Visible cover that turns with a camera's neck. Datum: pan axis, z from the base's underside, y to the back; mm.
- Continues the fixed ring around it: a sphere of radius 175 with its crown at z 48.4, ring opening radius 59.3. A fixed dust lip lies below, radius 56 to 61, top at z 35.2.
- Covers a metal neck at y 25: 19.6 across at z 86, growing 1° per side downward to its foot, whose top is at z 41. The cover is slipped on from above.
- Ends below the tilt hub's flat at z 85. The tilting head passes over the sleeve with a slot 25.2 wide at its narrowest.
- Held by three 2.2 tapping screws from below at radius 21.3, at 30, 150 and 270°, through seats at z 38.5 in the foot, at the bottom of pockets 4.75 across.
- Holds down a cable connector, 15.5 x 11 x 4.2, lying at z 36 beside the foot. Its 15.5 runs outward along -20° from 18.2 off the axis, and its middle lies 4 beside that radius, toward the back.
- White, indoors, 2,000 a year.

Disc and neck sleeve are one moulding in white PC-ABS, so no joint shows where the neck rises. The mould's core reaches up through the sleeve, which tapers 1° like the neck inside it.

The disc has a radius of 58.8, leaving a 0.5 mm seam to the ring. Its 2.2 mm wall ends about 0.7 mm above the dust lip, so dirt has to turn a corner to get in. The sleeve is 23.2 mm across at the top with a 1.6 mm wall. That leaves about 0.2 mm round the metal neck, and it stops 0.2 mm short of the hub's flat. A 5 mm blend joins sleeve and dome.

Three bosses reach down to the seats at z 38.5 with blind pilots, so no screw shows. Thin ribs under the dome form a cradle for the connector: two rails over it and a wall outside with turned-in ends, with 0.2 mm of play under the rails and about 0.3 mm inside the wall and its ends. It needs no clip.

The model, in build123d:

```python
"""Turntable."""

from functools import cache
from math import cos, radians, sin, sqrt, tan
from build123d import *

WALL = 2.2
RIB = 1.2
DRAFT = 0.6  # degrees, on bosses, pilots and ribs
SMALL_BOSS_D = 4.6
SMALL_PILOT_D = 1.8
ROOT_R = 0.6
NECK_Y = 25  # the neck stands behind the pan axis
PIVOT_Z = 94  # tilt axis over the base's underside
DOME_R, DOME_TOP = 175, 48.4  # ring and turntable lie on one sphere
DISC_R = 58.8
TONGUE_R = (77.8, 79)
FLANGE_Z = (33, 36)
WHEEL_SCREW_R = 21.3
SLEEVE_D, SLEEVE_WALL, SLEEVE_BLEND, NECK_DRAFT = 23.2, 1.6, 5, 1
LUG_T = 2.5
LINK_SOCKET, LINK_PLUG, LINK_DEPTH, LINK_PLAY = (15.5, 9.5, 4.2), (14.3, 4, 3.2), 2.5, 0.2  # wire-to-wire connector, 10 ways at 1.25; how deep the plug goes in
LINK_ANGLE, FOOT_FLAT, LINK_Y = -20, 18, -1.5
LINK_L = LINK_SOCKET[1] + LINK_PLUG[1] - LINK_DEPTH
POCKET_Z = FLANGE_Z[1] + LUG_T
HUB_FLAT = 9
SEAM = 0.2


def lean(depth, angle=DRAFT):
    return depth * tan(radians(angle))


def polar(r, angle):
    return r * cos(radians(angle)), r * sin(radians(angle))


def bolt_circle(r, count, first=0):
    return [polar(r, first + 360 * k / count) for k in range(count)]


def dome_z(r, inset=0):
    return DOME_TOP - DOME_R + sqrt((DOME_R - inset) ** 2 - r**2)


WHEEL_SCREWS = bolt_circle(WHEEL_SCREW_R, 3, 30)
ON_FOOT = Rot(0, 0, LINK_ANGLE) * Pos(FOOT_FLAT + LINK_PLAY + LINK_SOCKET[0] / 2, LINK_Y, FLANGE_Z[1] + LINK_SOCKET[2] / 2)  # the back of the neck's socket; its mouth faces +y
CUT = Mode.SUBTRACT


class Peg(BasePartObject):
    """A round boss or hole along z, d across at z0. It narrows toward z1 by its draft, or widens if that is negative."""

    def __init__(self, d, z0, z1, draft=0, mode=Mode.ADD):
        plane, h = Plane((0, 0, z0), x_dir=(1, 0, 0), z_dir=(0, 0, z1 - z0)), abs(z1 - z0)
        super().__init__(Solid.make_cone(d / 2, d / 2 - lean(h, draft), h, plane) if draft else Solid.make_cylinder(d / 2, h, plane), mode=mode)


class Pad(BasePartObject):
    """A square pad, rib or pocket along z, w x h at z0. It narrows toward z1 by its drafts in x and y."""

    def __init__(self, w, h, z0, z1, draft=(0, 0), radius=0, mode=Mode.ADD):
        less = [2 * lean(abs(z1 - z0), angle) for angle in draft]
        solid = Solid.make_loft([Wire.make_rect(w, h, Plane.XY.offset(z0)), Wire.make_rect(w - less[0], h - less[1], Plane.XY.offset(z1))], ruled=True)
        super().__init__(solid.fillet(radius, solid.edges()) if radius else solid, mode=mode)


@cache
def under_dome(inset):
    """All that lies under the sphere of ring and turntable, less an inset."""
    rim = TONGUE_R[1]
    with BuildPart() as room:
        with BuildSketch(Plane.XZ):
            with BuildLine():
                dome = RadiusArc((0, dome_z(0, inset)), (rim, dome_z(rim, inset)), DOME_R - inset)
                Polyline(dome @ 1, (rim, 0), (0, 0), dome @ 0)
            make_face()
        revolve()
    return room.part


@cache
def turntable_skin(depth=0):
    """Dome and neck as one solid, blended; depth runs from 0 at the outside to 1 at the inside of the wall."""
    rim, foot = DISC_R + 2 * bool(depth), dome_z(DISC_R, WALL) - 3 * bool(depth)
    with BuildPart() as skin:
        with BuildSketch(Plane.XZ):
            with BuildLine():
                dome = RadiusArc((0, dome_z(0, WALL * depth)), (rim, dome_z(rim, WALL * depth)), DOME_R - WALL * depth)
                Polyline(dome @ 1, (rim, foot), (0, foot), dome @ 0)
            make_face()
        revolve()
        with Locations(Location((0, NECK_Y), 90)):
            Peg(SLEEVE_D - 2 * SLEEVE_WALL * depth, PIVOT_Z - HUB_FLAT - SEAM + bool(depth), POCKET_Z, -NECK_DRAFT)
        fillet(skin.edges(Select.NEW), SLEEVE_BLEND + WALL * depth)
    return skin.part


@cache
def link_cradle():
    """Ribs under the dome for the neck's connector: two rails over it, and a wall outside it whose ends turn in."""
    w, _, h = (size + 2 * LINK_PLAY for size in LINK_SOCKET)
    length, rim, top = LINK_L + 2 * LINK_PLAY, -h / 4, DOME_TOP - FLANGE_Z[1]
    with BuildPart() as ribs:
        with Locations(ON_FOOT * Pos(0, LINK_L / 2)):
            with Locations((w / 2 - RIB / 2, 0)):
                Pad(3 * RIB, length + 2 * RIB, rim, top, (-DRAFT, -DRAFT))
            Pad(w + 2 * lean(top), length + 2 * lean(top), rim, top, (DRAFT, DRAFT), mode=CUT)
            with Locations(*((RIB, side * length / 4) for side in (-1, 1))):
                Pad(w - RIB, RIB, h / 2, top, (-DRAFT, -DRAFT))
        add(under_dome(WALL / 2), mode=Mode.INTERSECT)
    return ribs.part


with BuildPart() as cover:
    add(turntable_skin())
    add(turntable_skin(1), mode=CUT)
    with Locations(*WHEEL_SCREWS):
        Peg(SMALL_BOSS_D, POCKET_Z, dome_z(WHEEL_SCREW_R, WALL / 2), -DRAFT)
        fillet(cover.edges(Select.NEW), ROOT_R)
        Peg(SMALL_PILOT_D, POCKET_Z, dome_z(WHEEL_SCREW_R, WALL), DRAFT, mode=CUT)
    add(link_cradle())

result = cover.part
```
